- The still block under a vibrating deck: it holds the lower ends of the leaf springs and adds weight to the frame. The deck weighs 0.58 kg and the frame 1.94 kg without this part; the still side should exceed four times the deck.
- Datum: front foot screw; x rearward, z up from the bottom bar, y from centre.
- Bottom bar: clearance holes for M5 at x 0 and 70, y 0.
- Springs: two packs of two leaves, each leaf 22 wide and 0.8 thick with 0.8 between. They lean 20° rearward. Their inner faces pass x 0.3 and 100.3 at z 42, where the free length starts; 16 mm below that is clamped by two M4 screws 11 apart.
- Magnet bracket: against y 12.5, M4 screws at x 27.6 and 77.6, z 32.
- Cable clip: against y −12.5, M3 at x 85.6, z 32.
- Magnet and armature hang down to z 45.
- Loads: 17.5 N at 55 Hz; 220 N lifting the front foot screw.
- Dry. 300 yearly.

Weight and two true spring seats are what this block has to supply. Mild steel gives the weight cheaply: 107 cm³ × 7.85 g/cm³ = 0.84 kg. The still side then reaches 2.78 kg, 4.8 times the deck. Aluminium would leave it at about 3.8 times.

The block is milled from flat bar, 42 high and 25 wide, and zinc plated. Its top stays 3 mm under the magnet. Both ends lean 20° with the springs, so the leaves lie flat on them.

The two seats are cut on an angle plate to keep them parallel; if they weren't, clamping would twist the leaves. Each seat ends in a ledge 2.2 mm high, 16 mm down the slope. The second leaf starts 1.6 mm out from the seat, so both leaves butt on the ledge, which squares the pack and levels the deck.

The M4 threads are 8.5 mm deep and the M5 threads in the foot 10 mm, so the 220 N lift is a light load on them.

The model, in CadQuery:

```python
"""Counter mass. Screwed to the frame, which keeps the pick point in place; together they weigh nearly five times the deck.

The origin is the middle of the front seat's top edge: x 0.3, y 0, z 42 from the brief's datum. The axes point the same way.
"""

from math import cos, radians, sin, tan
import cadquery as cq

SHORT_M3 = (3, 7)
TAP_M4 = (4, 8.5)
TAP_M5 = (5, 10)
PITCH = {3: 0.5, 4: 0.7, 5: 0.8, 12: 1}
CLIP_SPOT = (15, -34)
DECK_X = 38
NECK_X = 112
LEAN = 20
RISE = 48
SPAN = 100
DRIVE_X = 102
MASS_H = 42
MASS_W = 25
MASS_PITCH = 70
CLAMP_L = 16
CLAMP_T = 3
CLAMP_PITCH = 11
LEDGE = 2.2
AIR_GAP = 0.8
ARMATURE_T = 8
BRACKET_SLOTS = ((-43, -34), (7, -34))
UP = cq.Vector(sin(radians(LEAN)), 0, cos(radians(LEAN)))  # along the leaves
PULL = cq.Vector(UP.z, 0, -UP.x)  # the magnet draws the platform back and down
SLOPE = tan(radians(LEAN))
NECK_AT = DECK_X + NECK_X - DRIVE_X
SIDES = (-1, 1)
MAGNET_X = RISE * SLOPE + NECK_AT + ARMATURE_T / 2 + AIR_GAP
MAGNET_Z = RISE / 2


def seats(along):
    """The front and rear spring seats of a block, z out of the metal."""
    return [cq.Plane(UP * along + cq.Vector(x, 0, 0), UP, PULL * s) for x, s in zip((0, SPAN), SIDES)]


MASS_SEATS = seats(-CLAMP_L / 2)
SEAT_HOLES = [(0, s * CLAMP_PITCH / 2) for s in SIDES]
MASS_FOOT = cq.Plane((0, 0, -MASS_H), (1, 0, 0), (0, 0, -1))
MASS_FOOT_HOLES = [((SPAN + s * MASS_PITCH) / 2 - MASS_H * SLOPE, 0) for s in SIDES]
NEAR_SIDE = cq.Plane.named("XZ", (0, -MASS_W / 2, 0))
FAR_SIDE = cq.Plane.named("ZX", (0, MASS_W / 2, 0))
MASS_SIDE_HOLES = [(MAGNET_Z + y, MAGNET_X + x) for x, y in BRACKET_SLOTS]
CLIP_HOLE = (MAGNET_X + CLIP_SPOT[0], MAGNET_Z + CLIP_SPOT[1])


def bore(body, plane, points, d, depth):
    return body.cut(cq.Workplane(plane).pushPoints(points).circle(d / 2).extrude(-depth))


def tap(body, plane, points, d, depth):
    """Blind threads, drilled three pitches deeper."""
    body = bore(body, plane, points, d, depth)
    return bore(body, plane, points, d - PITCH[d], depth + 3 * PITCH[d])


def cut_seats(body, places, way):
    """Each spring seat ends at a ledge; the leaves' ends butt on it, which squares the packs and levels the deck."""
    for plane in places:
        body = body.cut(
            cq.Workplane(plane)
            .center(way * CLAMP_L / 2, 0)
            .box(2 * CLAMP_L, MASS_W, CLAMP_T, centered=(True, True, False))
        )
    return body


def leaning_block(low, high):
    front, rear = -LEDGE / UP.z, SPAN + LEDGE / UP.z
    corners = [(x + h * SLOPE, h) for x, h in ((front, low), (rear, low), (rear, high), (front, high))]
    return cq.Workplane("XZ").polyline(corners).close().extrude(MASS_W / 2, both=True)


mass = leaning_block(-MASS_H, 0)
mass = cut_seats(mass, MASS_SEATS, 1)
for seat in MASS_SEATS:
    mass = tap(mass, seat, SEAT_HOLES, *TAP_M4)
mass = tap(mass, FAR_SIDE, MASS_SIDE_HOLES, *TAP_M4)
mass = tap(mass, MASS_FOOT, MASS_FOOT_HOLES, *TAP_M5)
mass = tap(mass, NEAR_SIDE, [CLIP_HOLE], *SHORT_M3)

result = mass
```
